Background: a robot's laser scanner looks out through a horizontal slot in the steel body. This part closes the slot at the back and holds its floor and ceiling apart.

Datum: robot's centre, y to the rear; z from the slot floor's top.

- Scanner: 80 mm across, axis at (0, −232). It needs at least 240° of free view to front and sides.
- Floor and ceiling are 1.2 mm steel sheets, 54 mm apart. Each has three slots, 20.3 × 1.5 mm: one at (0, −180) lying across, and two at (±118.4, −105) turned 45° to run rearwards and outwards.
- The body's side walls have their inner faces at x ±193.8. The slot's side openings end at y −30.
- About 400 N presses down from the ceiling sheet.
- It is seen from outside and gets wiped.
- 200 a year, welded in without a jig.

A straight wall across the body at y −180 would hide about 150° and leave only 210°, which is too little. At y −30 it would leave as much view as the wedge does, but the ceiling would overhang it by 150 mm more. So the wall is a blunt wedge that points at the scanner: a flat nose about 87 mm wide at y −180, and two flanks that run back at 45° to the body's sides. From the scanner it hides about 88°, which leaves 272° open. The nose still clears the scanner's housing by about 11 mm.

It is one strip of 1.2 mm DC01, laser-cut and bent twice. The folded plan keeps such a thin wall upright. Its section is over 600 mm², so 400 N gives less than 1 MPa in plain compression.

Three 20 mm tabs on each long edge, as deep as the sheets are thick, drop into the slots. They set the position and angle of every face before welding, so no jig is needed. The body's paint covers it afterwards.

CAD program (build123d, mm):

```python
"""Slot wall."""

import math
from build123d import *

SKIN = 1.2
TAB_W = 20
WIDTH = 390
DECK_Z = 293
CEILING_Z = 347
SLOT_Y, WEDGE_Y, WEDGE_ANGLE = -30, -180, 45
INNER_X = WIDTH / 2 - SKIN
Z = Vector(0, 0, 1)


def sin(angle):
    return math.sin(math.radians(angle))


def tan(angle):
    return math.tan(math.radians(angle))


def folded(plane, points, thickness, radius=None):
    """The section of a folded sheet through its mid-line points."""
    with BuildSketch() as section:
        with BuildLine():
            FilletPolyline(*points, radius=(radius or thickness) + thickness / 2)
        trace(line_width=thickness)
    return plane * section.sketch


WALL_END_X = INNER_X - SKIN / 2 * sin(WEDGE_ANGLE)
WALL_NOSE_X = WALL_END_X - (SLOT_Y - WEDGE_Y) / tan(WEDGE_ANGLE)
WALL_TABS = [Pos(0, WEDGE_Y), *[Pos(s * (WALL_END_X + WALL_NOSE_X) / 2, (SLOT_Y + WEDGE_Y) / 2) * Rot(0, 0, s * WEDGE_ANGLE) for s in (1, -1)]]

line = [(-WALL_END_X, SLOT_Y), (-WALL_NOSE_X, WEDGE_Y), (WALL_NOSE_X, WEDGE_Y), (WALL_END_X, SLOT_Y)]
with BuildPart() as wall:
    extrude(folded(Plane.XY, line, SKIN), amount=CEILING_Z - DECK_Z, dir=Z)
    with BuildSketch(Plane.XY.offset(-SKIN)):
        with Locations(*WALL_TABS):
            Rectangle(TAB_W, SKIN)
    extrude(amount=CEILING_Z - DECK_Z + 2 * SKIN)

result = wall.part
```
